Elbow casing of a robot arm. Origin: elbow axis (y) in the J3 motor's face; z up, forearm toward −x; mm.

- J3 motor, y = 0: spigot 114.3, four M12 on 200.
- J3 reducer, y = −143: body 270, 28 deep, twenty M10 and one 10 dowel on 296.
- Stop block beside it at (−175, 62): three M12, two 12 dowels; 59 kN.
- Forearm, axis z = 225, face x = −223: spigot 160, eight M12 and one 10 dowel on 220.
- Three wrist motors, face x = −113, at (y, z) = (−68, 68), (68, 68), (68, −68) from the forearm's axis: 130 square, spigot 110, four M8 on 145. Their pinions, 50, 60 and 70 across, reach 95, 77 and 60 in.
- Wheel bearing 37 × 7 on the forearm's axis, 24 to 31 from the motor face.
- Three wheels on the same axis, 130, 140 and 150 across, at 33 to 47, 50 to 64 and 68 to 82 from that face.
- Cable guard, y = −8: M8 at (x, z) = (−178, 34) and (−130, −14).
- Equipment on top, z = 358: two M10 at x = −160, y = ±29.

J3 peaks at 11 kN m; the forearm's root carries 3.7 kN m, and about 9.7 kN m at that peak. Greased inside. Each kilogram loads the shoulder. 800 a year.

Five machines meet here on three sides, with grease rooms between them. A welded box would need many seams that must stay tight, so I cast it. Weight at the elbow counts, hence A356, sand cast over cores and aged to T6. At 800 a year a split pattern is enough.

A 332 mm ring carries the reducer, and a cup tapers from it to the boss of the J3 motor, stiffened by ribs. Above it, a plate 30 mm thick and about 274 mm square carries the three wrist motors. Their flanges stand only 6 mm apart, so one plate serves all. From it a drum leads to the 250 mm forearm flange, with a web and ribs down to the ring.

Each pinion has its own bore, 6 mm larger than its teeth and surrounded by a 10 mm wall. The floor between motors and wheels is 31 mm thick and holds the wheel bearing.

The joints' threads are about two diameters deep, as aluminium needs. Only seats are milled; the stop block gets a raised pad of its own.

The model, in build123d:

```python
"""Elbow casing."""

from functools import cache
from math import acos, atan2, cos, pi, radians, sin, tan
from types import SimpleNamespace as Sizes
from typing import NamedTuple
from build123d import *

PX = (1, 0, 0)
NX = (-1, 0, 0)
PY = (0, 1, 0)
NY = (0, -1, 0)
PZ = (0, 0, 1)
ORIGIN = (0, 0, 0)


class Bore(NamedTuple):
    """A round cut that goes depth into the face at `at`, and clears `over` above it; `way` points out of the face."""
    name: str
    at: tuple
    way: tuple
    d: float
    depth: float = 0
    over: float = 12
    lead: float = 0  # lead-in chamfer: the bore is a fit, H7, or K6 for the wheel bearing
    boss: float = 0  # a spigot left standing in the middle


class Flat(NamedTuple):
    """A rectangular face, milled from `over` above it."""
    name: str
    at: tuple
    way: tuple
    length: float
    width: float
    over: float = 12
    r: float = 10


class Holes(NamedTuple):
    """Drilled holes; `tap` is the length of thread, `sink` a counterbore's diameter and its depth below the spots."""
    name: str
    spots: list
    way: tuple
    d: float
    depth: float
    tap: float = 0
    sink: tuple = ()
    pitch: float = 0
    ream: bool = False


def on(at, way=PZ, spin=0):
    """The plane at a point, facing one way, and turned by spin about it."""
    normal = Vector(way).normalized()
    across = Vector(PY if abs(normal.X) > 0.99 else PX)
    across = (across - normal * across.dot(normal)).rotate(Axis(ORIGIN, normal), spin)
    return Plane(at, x_dir=across, z_dir=normal)


def ring(at, way, pcd, angles):
    """Points on a bolt circle."""
    return [tuple(on(at, way, a).from_local_coords((pcd / 2, 0, 0))) for a in angles]


def evenly(count, first=0):
    return [first + 360 / count * k for k in range(count)]


def ahead(at, way, by):
    return tuple(Vector(at) + Vector(way) * by)


ELBOW_RISE = 225
RANGES = {"J1": [-185, 185], "J2": [-60, 76], "J3": [-80, 221], "J4": [-360, 360], "J5": [-125, 125], "J6": [-360, 360]}
STOCK, DRAFT = 3, 1  # machining stock and draft of castings
RIDGE = STOCK + 2  # the stock at the parting, on a face that is drafted both ways
K6 = 0.005
COARSE = {4: 0.7, 5: 0.8, 6: 1, 8: 1.25, 10: 1.5, 12: 1.75, 16: 2}  # ISO 261 pitches
PLUG = Sizes(d=10, pitch=1, length=8, collar=14, height=3, key=5, seat=18)  # DIN 908 M10x1
LARGE = Sizes(name="AC servo motor 5.5 kW, 30 N m, 4000 rpm, with 90 V brake and absolute encoder", size=174, flange=18, length=215,
              spigot=114.3, pcd=200, screw=12, shaft=35, reach=75, key=Sizes(w=10, h=8, length=50, shaft=5, hub=3.3), kg=26)
SMALL = Sizes(name="AC servo motor 2.5 kW, 12 N m, 4000 rpm, with 90 V brake and absolute encoder", size=130, flange=14, length=172,
              spigot=110, pcd=145, screw=8, shaft=24, reach=45, key=Sizes(w=8, h=7, length=32, shaft=4, hub=3.3), kg=10)
SERVO = Sizes(spigot=5, shoulder=8, wall=8, corner=10, draw_tap=22, socket=24, signal=14, socket_height=8, power_back=92, signal_back=52)
J1_BOLTS = [quarter + a for quarter in evenly(4, 45) for a in (-18, -6, 6, 18)]
J5_DOWEL = 90
J5_BOLTS = [a for a in evenly(24)[2:-1] if a != J5_DOWEL]
J6_BOLTS = [a for a in evenly(12) if a % 180]
REDUCERS = {
    "J1": Sizes(ratio=41, rated=4900, kg=(42, 50, 5), d=456, flange=93, body=370, back=8, front=93, carrier=350, out=95, pilot=(270, 4), seal=332,
                input=124, bore=84, case_bolts=(410, J1_BOLTS, 16, 0), out_bolts=(310, evenly(16, 11.25), 16, 80), dowel=(10, [0], [0])),
    "J2": Sizes(ratio=201, rated=5500, kg=(16, 42, 3), d=340, flange=30, body=284, back=20, front=116, carrier=264, out=125, pilot=(150, 5), seal=150,
                input=56, bore=0, case_bolts=(314, evenly(24, 7.5), 12, 30), out_bolts=(226, evenly(18, 10), 16, 0), dowel=(10, [0], [0])),
    "J3": Sizes(ratio=185, rated=4400, kg=(13, 30, 3), d=316, flange=22, body=270, back=28, front=90, carrier=246, out=97, pilot=(140, 6), seal=140,
                input=56, bore=0, case_bolts=(296, evenly(20, 9), 10, 22), out_bolts=(200, evenly(18, 10), 12, 0), dowel=(10, [0], [0])),
    "J4": Sizes(ratio=41, rated=780, kg=(6, 8, 1), d=226, flange=36, body=176, back=28, front=52, carrier=164, out=69, pilot=(110, -4.5), seal=110,
                input=60, bore=36, case_bolts=(204, evenly(12, 15), 8, 26), out_bolts=(146, evenly(8, 22.5), 10, 0), dowel=(8, [180], [0])),
    "J5": Sizes(ratio=41, rated=780, kg=(3, 7.5, 0.5), d=212, flange=12, body=176, back=34, front=30, carrier=160, out=-36, pilot=(90, 5), seal=145,
                input=36, bore=0, case_bolts=(200, evenly(24, 7.5), 6, 12), out_bolts=(136, J5_BOLTS, 8, 50), dowel=(8, [0], [J5_DOWEL])),
    "J6": Sizes(ratio=29, rated=410, kg=(3.5, 2.7, 0.2), d=180, flange=34, body=130, back=4, front=36, carrier=118, out=39, pilot=(50, 4), seal=50,
                input=30, bore=0, case_bolts=(160, J6_BOLTS, 8, 25), out_bolts=(100, evenly(8, 22.5), 8, 0), dowel=(8, [75], [90])),
}
DOWELS = {8: 20, 10: 24, 12: 40, 25: 80}  # ISO 2338 and ISO 8735, m6: diameter, length


def bolt_circle(bolts, at, way):
    return ring(at, way, bolts[0], bolts[1])


def motor_seat(name, motor, at, way):
    """Spigot seat and four threads of a servo motor's flange."""
    return [Bore(f"{name} motor spigot", at, way, motor.spigot, SERVO.spigot + 1, lead=1),
            Holes(f"{name} motor screws", ring(at, way, motor.pcd, evenly(4, 45)), way, motor.screw, 2 * motor.screw + 5, tap=2 * motor.screw + 1)]


def grease_ports(spots, way, depth):
    return Holes("grease ports", spots, way, PLUG.d, depth, tap=PLUG.length + 2, sink=(PLUG.seat, 0), pitch=PLUG.pitch)


def taper_port(spot, way, depth):
    """A grease port in a cast face, for a DIN 906 plug"""
    return Holes("taper port", [spot], way, PLUG.d, depth, tap=PLUG.length + 3, pitch=PLUG.pitch)


def dowel_holes(axis, part, at, way):
    """The reamed hole for the one dowel that clocks a reducer's case or carrier about its spigot"""
    r = REDUCERS[axis]
    pcd, angles = (r.case_bolts[0], r.dowel[1]) if part == "case" else (r.out_bolts[0], r.dowel[2])
    return Holes(f"{axis} {part} dowel", ring(at, way, pcd, angles), way, r.dowel[0], DOWELS[r.dowel[0]] / 2 + 0.5, ream=True)


BEARINGS = {"6004": (20, 42, 12), "6805": (25, 37, 7), "6808": (40, 52, 7), "6908": (40, 62, 12), "6812": (60, 78, 10), "6816": (80, 100, 10)}
J3_SEAT = (0, -143, 0)
J3_STOP = Sizes(inner=170, outer=202, t=20, pitch=42, span=34, dowel=12, rib_top=-146, overrun=1)  # a dowelled block on the casing meets a rib on the arm `overrun` degrees past either end of J3's range
STOP_ANGLE = 90 + sum(RANGES["J3"]) / 2
STOP_HOLES, STOP_PINS = ([((J3_STOP.inner + J3_STOP.outer) / 2, k * J3_STOP.pitch) for k in row] for row in ((-1, 0, 1), (-0.5, 0.5)))
ELBOW = Sizes(ring=166, ring_back=-113, motor_boss=184, boss_thick=30, rear=-113, back=-114, front=-223, flange=125, plate=137, plate_thick=30, lobe_wall=10,
              side=-141, web=26, room=156, belly=94, floor=31, pilot=160, pilot_depth=15)
ELBOW_CUP = [(0, -140), (146, -140), (146, -119), (136, -84), (81, -14), (0, -14)]  # (r, y)
CUP_RIBS = Sizes(outline=[(0, -124, 0), (146, -124, 0), (146, -100, 8), (90, -18, 0), (0, -18, 0)], z=(-58, 58), t=18)  # (x, y)
ELBOW_ROOM = [(0, -190), (132, -190), (128, -104), (120, -88), (64, -30), (42, -26), (42, 45), (0, 45)]  # (r, y)
ELBOW_WEB = [(-222, 40, 30), (-120, -60, 8), (-40, 130, 8), (-78, 186, 8), (-86, 196, 6), (-86, 222, 6), (-150, 222, 6), (-150, 186, 6), (-222, 160, 40)]
ELBOW_RIB = [(-200, 130, 8), (-85, -15, 8), (0, 80, 8), (-112, 200, 8), (-200, 200, 8)]
ELBOW_WALL = [(-220, 60, 8), (-120, -40, 8), (-104, -24, 8), (-198, 70, 8), (-198, 150, 8), (-220, 150, 8)]
ELBOW_HAUNCH = [(-132, 136, 4), (-80, 136, 4), (-80, 206, 4), (-121, 206, 4), (-132, 178, 4)]  # (y, z): it blends the web into the gearbox
SPUR = Sizes(module=2, centres=96, width=14, backlash=0.1)
SPURS = {"J4": Sizes(wheel=73, pinion=23, z=68, room=56, depth=97, angle=135, **vars(SPUR)),
         "J5": Sizes(wheel=68, pinion=28, z=50, room=66, depth=80, angle=45, **vars(SPUR)),
         "J6": Sizes(wheel=63, pinion=33, z=33, room=76, depth=63, angle=-45, **vars(SPUR))}
GEARBOX, ELBOW_FRONT = (ELBOW.rear, 0, ELBOW_RISE), (ELBOW.front, 0, ELBOW_RISE)
WRIST_MOTORS = {axis: ring(GEARBOX, PX, 2 * SPUR.centres, [pair.angle])[0] for axis, pair in SPURS.items()}
ROOT_BOLTS = (220, [quarter + a for quarter in evenly(4) for a in (-12, 12)], 12, 25)
ROOT_DOWEL = Sizes(d=10, length=DOWELS[10], angle=90)
ELBOW_GREASE = {PY: ring((0, -60, 0), PY, 216, (0, 90)), PX: [(ELBOW.rear - 2, -54, ELBOW_RISE - 40)]}
STOP_BOLTS, STOP_DOWELS = ([tuple(on(J3_SEAT, NY, STOP_ANGLE).from_local_coords(spot)) for spot in row] for row in (STOP_HOLES, STOP_PINS))
ELBOW_PAD = Sizes(x=-160, length=26, width=84, top=358, pitch=58)
ELBOW_GUARD = Sizes(y=-8, strut=22, screws=[(-178, 34), (-130, -14)], reach=84,
                    outline=[(-275, -14, 6), (-275, -58, 12), (-175, -142, 12), (-130, -134, 6), (-140, -104, 6), (-222, -36, 12), (-222, -14, 6)])
GUARD_SEATS = [(x, ELBOW_GUARD.y, z) for x, z in ELBOW_GUARD.screws]
ELBOW_CUTS = [
    Bore("J3 reducer face", J3_SEAT, NY, 2 * ELBOW.ring + 4),
    Bore("J3 reducer pilot", J3_SEAT, NY, REDUCERS["J3"].body, REDUCERS["J3"].back + 2, lead=1),
    Holes("J3 case bolts", bolt_circle(REDUCERS["J3"].case_bolts, J3_SEAT, NY), NY, 10, 23, tap=20.5),
    dowel_holes("J3", "case", J3_SEAT, NY),
    Flat("stop block face", (-155, J3_SEAT[1], 68), NY, 130, 138),
    Holes("stop bolts", STOP_BOLTS, NY, 12, 30, tap=23),
    Holes("stop dowels", STOP_DOWELS, NY, J3_STOP.dowel, DOWELS[J3_STOP.dowel] - J3_STOP.t, ream=True),
    Holes("equipment threads", [(ELBOW_PAD.x, s * ELBOW_PAD.pitch / 2, ELBOW_PAD.top) for s in (-1, 1)], PZ, 10, 20, tap=15),
    Flat("J3 motor face", ORIGIN, PY, ELBOW.motor_boss + 10, ELBOW.motor_boss + 10),
    *motor_seat("J3", LARGE, ORIGIN, PY),
    grease_ports(ELBOW_GREASE[PY], PY, 30),
    *[Bore("guard seat", spot, PY, 38) for spot in GUARD_SEATS],
    Holes("guard screws", GUARD_SEATS, PY, 8, 21, tap=17),
    *[Flat(f"{axis} motor face", at, PX, SMALL.size + 2, SMALL.size + 2, r=22) for axis, at in WRIST_MOTORS.items()],
    *[cut for axis, at in WRIST_MOTORS.items() for cut in (*motor_seat(axis, SMALL, at, PX), Bore(f"{axis} pinion room", at, PX, SPURS[axis].room, SPURS[axis].depth))],
    grease_ports(ELBOW_GREASE[PX], PX, ELBOW.floor + STOCK + 2),
    taper_port((-184, 0, ELBOW_RISE + ELBOW.flange), PZ, 36),
    Bore("forearm face", ELBOW_FRONT, NX, 2 * ELBOW.flange + 6),
    Bore("gear room", ELBOW_FRONT, NX, ELBOW.room, ELBOW.rear - ELBOW.front - ELBOW.floor),
    Bore("forearm pilot", ELBOW_FRONT, NX, ELBOW.pilot, ELBOW.pilot_depth, lead=1),
    Bore("J6 wheel bearing", ahead(GEARBOX, NX, ELBOW.floor), NX, BEARINGS["6805"][1] - K6, BEARINGS["6805"][2], lead=0.5),
    Bore("bearing relief", ahead(GEARBOX, NX, ELBOW.floor), NX, 32, BEARINGS["6805"][2] + 2),
    Holes("forearm bolts", bolt_circle(ROOT_BOLTS, ELBOW_FRONT, NX), NX, 12, 31, tap=26),
    Holes("forearm dowel", ring(ELBOW_FRONT, NX, ROOT_BOLTS[0], [ROOT_DOWEL.angle]), NX, ROOT_DOWEL.d, ROOT_DOWEL.length / 2, ream=True),
]


def arcs(corners):
    """A polygon's corners (u, v, radius), anticlockwise, as the circles (u, v, signed radius) that round them."""
    points, circles = [Vector(c[0], c[1]) for c in corners], []
    for k, corner in enumerate(corners):
        r = corner[2] if len(corner) > 2 else 0
        back, on_ = (points[k - 1] - points[k]).normalized(), (points[(k + 1) % len(points)] - points[k]).normalized()
        centre = points[k] + (back + on_).normalized() * (r / sin(acos(back.dot(on_)) / 2)) if r else points[k]
        circles.append((centre.X, centre.Y, r if on_.cross(back).Z > 0 else -r))
    return circles


def oblong(u0, u1, v0, v1, r=8):
    return arcs([(u0, v0, r), (u1, v0, r), (u1, v1, r), (u0, v1, r)])


def centred(length, width, r, u=0, v=0):
    return oblong(u - length / 2, u + length / 2, v - width / 2, v + width / 2, r)


def outline(circles, inset=0):
    """The face inside a taut line laid anticlockwise round circles (u, v, radius); a negative radius is a hollow."""
    circles = [(Vector(u, v), r - inset if r else 0) for u, v, r in circles]
    if len(circles) == 1:
        return Face(Wire.make_circle(circles[0][1], Plane(circles[0][0])))
    normals = []
    for (a, ra), (b, rb) in zip(circles, circles[1:] + circles[:1]):
        normals.append(atan2((b - a).Y, (b - a).X) - acos((ra - rb) / (b - a).length))
    point = lambda k, angle: circles[k % len(circles)][0] + Vector(cos(angle), sin(angle)) * circles[k % len(circles)][1]
    edges = []
    for k, (_, r) in enumerate(circles):
        start, end = normals[k - 1], normals[k]
        turn = (end - start) % (2 * pi) if r > 0 else -((start - end) % (2 * pi))
        if r:
            edges.append(Edge.make_three_point_arc(point(k, start), point(k, start + turn / 2), point(k, end)))
        edges.append(Edge.make_line(point(k, end), point(k + 1, end)))
    return Face(Wire(edges))


def section(axis, at):
    """The plane across an axis, with (y, z), (x, z) or (x, y) as its coordinates."""
    return {"X": Plane.YZ.offset(at), "Y": Plane.XZ.offset(-at), "Z": Plane.XY.offset(at)}[axis]


def prism(circles, axis, low, high, parting=None, inset=0, mode=Mode.ADD):
    """Extrudes an outline along an axis; with a parting, its sides are drafted away from there."""
    if parting is None:
        return extrude(section(axis, low) * outline(circles, inset), high - low, dir={"X": PX, "Y": PY, "Z": PZ}[axis], mode=mode)
    widest = min(max(parting, low), high)
    return loft([section(axis, at) * outline(circles, inset + abs(at - widest) * tan(radians(DRAFT))) for at in sorted({low, widest, high})], ruled=True, mode=mode)


def drafted(body, axis, parting=0):
    """Adds a body whose flat sides, where they run along the pull, lean in from the parting."""
    pull, box = Vector({"X": PX, "Y": PY, "Z": PZ}[axis]), body.bounding_box()
    ends = [corner.dot(pull) for corner in (box.min, box.max)]
    widest = min(max(parting, ends[0]), ends[1])
    leans = [pull * side * tan(radians(DRAFT)) for side, end in zip((-1, 1), ends) if abs(end - widest) > 1]
    for face in body.faces().filter_by(GeomType.PLANE):
        out, middle = face.normal_at(), face.center()
        for lean in leans * (abs(out.dot(pull)) < 1e-6):
            body = body.split(Plane(middle + pull * (widest - middle.dot(pull)), z_dir=-out - lean))
    add(body)


def turned(profile, at=ORIGIN, way=PZ, mode=Mode.ADD):
    """Revolves a profile of (radius, height, corner radius) about an axis."""
    circles = arcs(profile)
    return revolve(on(at, way) * (Plane.XZ * outline(circles)), Axis(at, way), mode=mode)


def rod(at, way, d, low, high, mode=Mode.ADD):
    """A cylinder on an axis, between two heights."""
    return extrude(on(at, way).offset(low) * outline([(0, 0, d / 2)]), high - low, dir=way, mode=mode)


def cutters(cut):
    """The solids that a machining feature takes away."""
    if isinstance(cut, Flat):
        return [Solid.extrude(on(cut.at, cut.way) * outline(centred(cut.length, cut.width, cut.r)), Vector(cut.way) * cut.over)]
    r = cut.d / 2
    if isinstance(cut, Bore):
        side = [(r, -cut.depth), (r, -cut.lead), (r + cut.lead, 0), (r, 0), (r, cut.over)] if cut.lead else [(r, -cut.depth), (r, cut.over)]
        inner, spots = cut.boss / 2, [cut.at]
    else:
        top, inner, spots = -cut.sink[1] if cut.sink else STOCK + 1, 0, cut.spots
        core = r - (cut.pitch or COARSE[cut.d]) / 2 if cut.tap else r
        side = [(core, -cut.depth), (core, -cut.tap), (r, -cut.tap), (r, top)] if 0 < cut.tap < cut.depth else [(r, -cut.depth), (r, top)]
        side += [(cut.sink[0] / 2, top), (cut.sink[0] / 2, 26)] if cut.sink else []
    tool = Solid.revolve(Plane.XZ * outline(arcs([(inner, side[0][1]), *side, (inner, side[-1][1])])), 360, Axis.Z)
    return [on(spot, cut.way) * tool for spot in spots]


def machine(cuts):
    """Cuts faces, bores and holes into the part being built."""
    add([tool for cut in cuts for tool in cutters(cut)], mode=Mode.SUBTRACT)


def stop_sector(middle, span=J3_STOP.span, height=0):
    """The outline of J3's stop block and rib, whose ends are radial."""
    half = radians(span / 2)
    corners = [(r / cos(half), radians(middle) + side * half) for r, side in ((J3_STOP.inner, -1), (J3_STOP.outer, -1), (J3_STOP.outer, 1), (J3_STOP.inner, 1))]
    return arcs([(r * cos(a), height + r * sin(a), 3) for r, a in corners])


def elbow_rooms():
    """Two cores, with their prints: the room behind the J3 reducer, and the gear room, which stands on a leg for each pinion."""
    e = ELBOW
    floor, mouth, widest, bore = e.floor + STOCK, e.rear - e.front, SPURS["J6"].depth - 2 * STOCK, e.room / 2 - STOCK
    with BuildPart() as rooms:
        drafted(turned(ELBOW_ROOM, way=PY, mode=Mode.PRIVATE), "X")
        turned([(0, floor), (e.belly - 1, floor, 6), (e.belly, widest), (e.belly - 1, mouth - e.pilot_depth - 12, 6), (bore, mouth - e.pilot_depth - 2),
                (bore - 2, mouth + 50), (0, mouth + 50)], GEARBOX, NX)
        for axis, pair in SPURS.items():
            prism([(*WRIST_MOTORS[axis][1:], pair.room / 2 - STOCK)], "X", e.rear - pair.depth + STOCK, e.rear + 30, e.rear - widest)
    return rooms.part


@cache
def elbow_casting():
    """Parted on x = 0. Web and rib are thickest at the motor plate's back, where the mould meets a core."""
    e, stop = ELBOW, stop_sector(STOP_ANGLE)
    with BuildPart() as casing:
        drafted(rod(ORIGIN, PY, 2 * e.ring, J3_SEAT[1] - 2 * STOCK, e.ring_back, Mode.PRIVATE), "X")
        turned(ELBOW_CUP, way=PY)
        drafted(prism(centred(e.motor_boss, e.motor_boss - 16, 12), "Y", -e.boss_thick, RIDGE, mode=Mode.PRIVATE), "X")
        for z in CUP_RIBS.z:
            drafted(prism(arcs(CUP_RIBS.outline), "Z", z - CUP_RIBS.t / 2, z + CUP_RIBS.t / 2, mode=Mode.PRIVATE), "X")
        prism([(0, ELBOW_RISE, e.flange + 2)], "X", e.front - STOCK, e.back, 0)
        prism(centred(2 * e.plate, 2 * e.plate - 4, 22, 0, ELBOW_RISE), "X", e.rear - e.plate_thick, e.back, 0)
        for axis, at in WRIST_MOTORS.items():
            lobe, end = SPURS[axis].room / 2 + e.lobe_wall, SPURS[axis].depth + e.lobe_wall
            prism(centred(SMALL.size - 1, SMALL.size - 1, 22, *at[1:]), "X", e.back - 1, e.rear + STOCK, e.front)
            turned([(0, 10), (lobe + 12, 10), (lobe + 1, 60), (lobe, end, 6), (0, end)], at, NX)
        drafted(prism(arcs(ELBOW_WEB), "Y", e.side, e.side + e.web, mode=Mode.PRIVATE), "X", e.back)
        drafted(prism(arcs(ELBOW_RIB), "Y", -e.web, -1, mode=Mode.PRIVATE), "X", e.back)
        drafted(prism(arcs(ELBOW_WALL), "Y", e.side + 12, -4, mode=Mode.PRIVATE), "X")
        prism(arcs(ELBOW_HAUNCH), "X", e.front + 5, e.rear - 10, 0)
        drafted(prism([(-100, *stop[1][1:]), *stop[1:3], (-100, *stop[2][1:])], "Y", J3_SEAT[1] - RIDGE + 1, e.ring_back - 5, inset=-4, mode=Mode.PRIVATE), "X")  # pad of the stop block
        prism(centred(ELBOW_PAD.width, 30, 3, 0, ELBOW_PAD.top - 15), "X", ELBOW_PAD.x - ELBOW_PAD.length / 2, e.rear - e.plate_thick + 1, 0)
        add(elbow_rooms(), mode=Mode.SUBTRACT)
    return casing.part


with BuildPart() as casing:
    add(elbow_casting())
    machine(ELBOW_CUTS)

result = casing.part
```
